- Rear connection panel of a laboratory slide stainer: it holds mains inlet and USB socket, and joins the housing to the chassis.
- Positions in mm from the middle of the housing's opening at bench level, seen from outside; x right, y up the wall.
- Opening: 98 wide, top at y 127, open below. The panel bears on the wall's inner face. M4 screws enter through the wall at (-35, 135), (37, 135), (-59, 52), (58, 33).
- Chassis flange behind it: M4 threads at (-40, 35), (38, 35).
- Inlet module at (0, 65), fitted from outside: body 75 x 27, flange 97 x 32, M3 screws 86 apart.
- USB-B socket at (40, 103), fitted from inside: nose 11.5 x 12.5, M3 screw 17 below.
- 100 to 240 V mains, IEC 61010-1: metal within reach must be earthed.
- Lifting the 20 kg machine by its housing can hang 98 N here.
- 10 to 40 °C, solvent splashes; 150 a year.

Mains comes in here, so I use steel, which does not burn and can be earthed. It is 2 mm DC01, laser-cut flat and powder-coated.

- The sheet is 132 x 116 mm and reaches 17 mm past the opening at each side and 14 mm above it. The housing's screws sit in that margin.
- A 4 mm hole at (-22, 103) takes a pressed-in earth stud. Its seat is masked, because powder would insulate it.
- The inlet's cut-out is 76 x 28 mm, 0.5 mm clear of the body all round and covered by the module's flange. The USB opening is 12 x 13 mm, with a 3.4 mm hole for its screw.
- Two millimetres hold only 2 / 0.7 = 2.9 turns of an M4 thread, so housing and inlet screws get press-in nuts, in holes of 5.4 and 4.2 mm.
- Two 4.5 mm holes take the chassis screws. At 98 N the sheet bears 98 / (2 x 4 x 2) = 6 MPa there.

The part in build123d (millimetres):

```python
"""Power panel, seen from outside: x from the turret's axis, so the middle of the housing's opening is at x = 192; y up the wall from the bench."""

from build123d import *

CUT = Mode.SUBTRACT
CLEAR = {2.5: 2.7, 3: 3.4, 4: 4.5, 5: 5.5, 6: 6.6}  # clearance holes
CLINCH = {3: 4.2, 4: 5.4}  # holes for self-clinching nuts
PANEL_T, PANEL_X, PANEL, PANEL_Y = 2, 192, (132, 116), 83
WALL_SCREWS, FOOT_SCREWS = [(157, 135), (229, 135), (133, 52), (250, 33)], [(152, 35), (230, 35)]
INLET, INLET_CUT, INLET_SCREWS = (PANEL_X, 65), (76, 28), (-43, 43)
USB, USB_SCREW = (232, 103), -17
PANEL_STUD = (170, 103)  # earth


def holes(points, d):
    """Round holes in the sketch that is being drawn."""
    with Locations(*points):
        Circle(d / 2, mode=CUT)


def panel_sketch(side):
    with BuildSketch() as s:
        with Locations((side * PANEL_X, PANEL_Y)):
            RectangleRounded(*PANEL, 3)
        holes([(side * x, y) for x, y in WALL_SCREWS], CLINCH[4])
        holes([(side * x, y) for x, y in FOOT_SCREWS], CLEAR[4])
    return s.sketch


with BuildPart() as p:
    with BuildSketch():
        add(panel_sketch(1))
        with Locations(INLET):
            RectangleRounded(*INLET_CUT, 1, mode=CUT)
            holes([(x, 0) for x in INLET_SCREWS], CLINCH[3])
        holes([PANEL_STUD], 4)
        with Locations(USB):
            RectangleRounded(12, 13, 1, mode=CUT)
            holes([(0, USB_SCREW)], CLEAR[3])
    extrude(amount=PANEL_T)

result = p.part
```
